This plate carries the hydraulic units in a side bay of a self-driving carrier.
- Datum: the middle between the bay's two end walls, at the outer face of the main beam.
- End walls: 8 mm steel, faces at 616 mm to each side.
- A frame tube closes the bay 617 mm out from the beam.
- Power pack, 24 kg plus about 5 kg of oil: four M6 screws at ±65 mm, 320 and 520 mm out.
- Flow divider, 5.5 kg with its valve: two M6 screws at ±125 mm, 160 mm out.
- Return manifold, 0.8 kg: two M6 screws at 205 and 395 mm to one side, 160 mm out.
- All units have 4 mm feet and are fitted from above; the underside is hard to reach.
- Indoors, some oil drips. 40 a year.

About 35 kg of equipment stands on a span of 1,232 mm, and it must be screwed down from above. A flat plate of 5 mm S235 does both jobs. It fills the bay, 1,232 x 617 mm, and is welded to the end walls.

If it were only hinged at those walls, with all the equipment in the middle, units and own weight together would give about 60 MPa, so a stronger steel buys nothing. The thickness also gives each M6 screw five turns of thread, which saves nuts on the side that nobody reaches.

The outline and the eight holes are laser cut in one go. The holes are tapped after welding and the plate is painted with the frame. I leave out folds and ribs, since with welded ends it sags by less than 4 mm.

The part in build123d (millimetres):

```python
"""Pump floor. The origin lies 340 mm inboard of the brief's datum, level with the plate's underside; outward is -y."""

from build123d import *

WIDTH = 2000
SKIN = 3
DOOR_FRAME_X = 620
BEAM_Y = 290
BEAM_W = 100
FLOOR_T = 5
PLATE = 8
SILL = 40
EAR = 15
PUMP_AT, PUMP_FEET, DIVIDER_AT, DIVIDER = (0, -760), (130, 200), (0, -500), (220, 80, 90)
MANIFOLD_AT = (300, -500)
MANIFOLD = (160, 40, 40)
SIDE_Y = WIDTH / 2
BEAM_OUT = BEAM_Y + BEAM_W / 2
SILL_Y = SIDE_Y - SKIN - SILL
BAY_X = DOOR_FRAME_X - PLATE / 2
CUT = Mode.SUBTRACT


def corners(size, centre=(0, 0)):
    return [(centre[0] + i * size[0] / 2, centre[1] + j * size[1] / 2) for i in (-1, 1) for j in (-1, 1)]


def ears(size, centre=(0, 0)):
    """The two screws of a housing with a foot at each end."""
    return [(centre[0] + i * (size[0] / 2 + EAR), centre[1]) for i in (-1, 1)]


def panel(x0, x1, y0, y1, radius=0, mode=Mode.ADD):
    """A rectangle between limits, in the open sketch."""
    with Locations(((x0 + x1) / 2, (y0 + y1) / 2)):
        if radius:
            RectangleRounded(abs(x1 - x0), abs(y1 - y0), radius, mode=mode)
        else:
            Rectangle(abs(x1 - x0), abs(y1 - y0), mode=mode)


def holes(diameter, points):
    """Round holes in the open sketch."""
    with Locations(*points):
        Circle(diameter / 2, mode=CUT)


PUMP_HOLES = [*corners(PUMP_FEET, PUMP_AT), *ears(DIVIDER, DIVIDER_AT), *ears(MANIFOLD, MANIFOLD_AT)]
tapped = PUMP_HOLES

with BuildPart() as floor:
    with BuildSketch():
        panel(-BAY_X, BAY_X, -SILL_Y, -BEAM_OUT)
        holes(6, tapped)  # M6
    extrude(amount=FLOOR_T)

result = floor.part
```
